Each key-driven pinion in a lathe chuck is pushed outward when it works. One screw has to keep it in. Heights are in mm from the chuck's rear face, where the hole opens.

- Hole: 11 across to height 3.5, M8 thread to 17, then 6.8 drilled to 47.5.
- Pinion: its axis lies at height 29, square to the hole and 17.5 from the hole's axis. Its head is 37.95 across, with a groove 6.8 wide and 27.5 across at the bottom, in line with the hole.
- The pinion must turn freely when the screw is tight.
- An adapter lies flat on the rear face, so nothing may stand out.
- Thrust across the screw: up to 2.2 kN.
- It comes out with a screwdriver when the chuck is stripped. Coolant is present.
- Three per chuck, 9,000 a year.

At 9,000 a year a small screw is best cold headed from wire, here 23MnB4, with a rolled thread, tempered to 30 HRC and blackened. Heading can't form the 6.4 mm neck under the head, which is narrower than the thread's blank of about 7.1 mm, so the neck is turned before the thread is rolled.

The far end is a plain pin of 6.4 mm. That is under the thread's core, so it passes the tapped part, and it has 0.4 mm of play in the groove. It reaches 4.7 mm inside the pinion head's outline yet stays 0.5 mm off the groove's bottom, so the pinion turns freely. Even in single shear, 2.2 kN on 32 mm² is 68 MPa.

The thread stops at height 15, before the pinion's head begins to cross the hole at about 15.7, so only smooth pin meets the groove. A length of 43 mm carries the pin past the head on the far side and ends 1 mm short of the drilled depth. The slotted head, 10 mm across and 3 mm high, seats 0.5 mm below the rear face.

The part in CadQuery (millimetres):

```python
"""Retaining screw, drawn head up.

z = 0 is the underside of the head, at height 3.5 in the chuck; the pin points to -Z, which is deeper into the chuck.
"""

import cadquery as cq

EDGE = 0.5
KEEP_M = 8
KEEP_THREAD = 11.5
KEEP_RELIEF = 1.5
KEEP_PIN = 6.4
KEEP_LONG = 43
KEEP_HEAD = 10
KEEP_HEAD_H = 3
KEEP_SLOT = 1.6


def turned(points):
    """Revolves a half section of (radius, height) points about Z."""
    return cq.Workplane("XZ").polyline(points).close().revolve(360, (0, 0, 0), (0, 1, 0))


head, thread, pin = KEEP_HEAD / 2, KEEP_M / 2, KEEP_PIN / 2
screw = turned([(0, KEEP_HEAD_H), (head - EDGE, KEEP_HEAD_H), (head, KEEP_HEAD_H - EDGE), (head, 0),
                (pin, 0), (pin, -KEEP_RELIEF), (thread, -KEEP_RELIEF), (thread, -KEEP_THREAD), (pin, -KEEP_THREAD),
                (pin, EDGE - KEEP_LONG), (pin - EDGE, -KEEP_LONG), (0, -KEEP_LONG)])
slot = (
    cq.Workplane("XY", origin=(0, 0, KEEP_HEAD_H / 2))
    .rect(2 * KEEP_HEAD, KEEP_SLOT)
    .extrude(KEEP_HEAD_H)
)

result = screw.cut(slot)
```
